Now and then a screw jams under the cover of a feeder's escapement. An opening above that spot lets the operator free it and lift it out with a magnet. The part wanted closes this opening in normal running.

- The cover is aluminium, 8 mm thick, with an M10 x 1 thread right through it.
- Screw heads and a slide pass directly under the cover, so nothing may stand out below it.
- A 2 mm plate lies on the cover behind the opening, its edge cut back to a radius of 8.5 mm about the same axis.
- Opened and closed by hand tool, from above only.
- Dry indoor air, vibration from a nearby conveyor.
- 300 a year.

Depth is the one thing that must not go wrong, so a shoulder sets it. The plug has a 15 mm head that lands on the cover, and a threaded end 7.5 mm long. In an 8 mm cover it always ends 0.5 mm above the underside, however hard it is tightened.

The head stays 1 mm clear of the plate's edge. At 4 mm high it stands 2 mm above the plate, where fingers can take hold of it once it is loose. A groove 2 mm long behind the thread lets the shoulder seat flat.

A 4 mm hexagon socket, 3 mm deep, takes a key from above. It is drilled to 4.1 mm first, so the broach has only the corners to cut. The hole ends inside the plug, which stays closed. I turn it from 303 stainless, which machines easily and needs no plating that could flake into the mechanism.

CAD program (FreeCAD, mm):

```python
"""Clearing plug. Unscrews, so that a jammed screw can be freed and drawn out with a magnet."""

import math
import FreeCAD as App
import Part
from FreeCAD import Vector

PLUG_D = 15
PLUG_H = 4
PLUG_CHAMFER = 0.5
PLUG_KEY = 4
PLUG_THREAD, PLUG_L, PLUG_SOCKET, PLUG_PILOT = 10, 7.5, 3, 4.1
RELIEF = {4: (3, 1.5), 6: (4.6, 2), 10: (8.5, 2)}  # diameter and length of the groove behind a thread


def sin(degrees):
    return math.sin(math.radians(degrees))


def cos(degrees):
    return math.cos(math.radians(degrees))


def tan(degrees):
    return math.tan(math.radians(degrees))


def span(ends):
    return ends[1] - ends[0]


def hexagon(flats, z):
    corners = [Vector(flats / 2 / cos(30) * cos(60 * k), flats / 2 / cos(30) * sin(60 * k), z[0]) for k in range(6)]
    return Part.Face(Part.makePolygon(corners + corners[:1])).extrude(Vector(0, 0, span(z)))


def turned(*profile):
    """A solid of revolution about z through (radius, z)."""
    points = [Vector(r, 0, z) for r, z in profile]
    face = Part.Face(Part.makePolygon(points + points[:1]))
    return face.revolve(Vector(0, 0, 0), Vector(0, 0, 1), 360)


def drilled(d, depth, places):
    """Blind holes that end in the drill's point."""
    hole = turned((0, 0), (d / 2, 0), (d / 2, -depth), (0, -depth - d / 2 / tan(59)))
    return [hole.translated(place) for place in places]


def stud_profile(d, length):
    """A turned thread below z = 0, from its tip to the relief at the shoulder."""
    (neck, relief), r = RELIEF[d], d / 2
    return [(0, -length), (neck / 2, -length), (r, r - neck / 2 - length), (r, -relief), (neck / 2, -relief), (neck / 2, 0)]


plug = turned(
    *stud_profile(PLUG_THREAD, PLUG_L),
    (PLUG_D / 2, 0),
    (PLUG_D / 2, PLUG_H - PLUG_CHAMFER),
    (PLUG_D / 2 - PLUG_CHAMFER, PLUG_H),
    (0, PLUG_H),
)
plug = plug.cut(drilled(PLUG_PILOT, PLUG_H, [Vector(0, 0, PLUG_H)]))
plug = plug.cut(hexagon(PLUG_KEY, (PLUG_H - PLUG_SOCKET, PLUG_H)))

result = plug
Part.show(result)
```
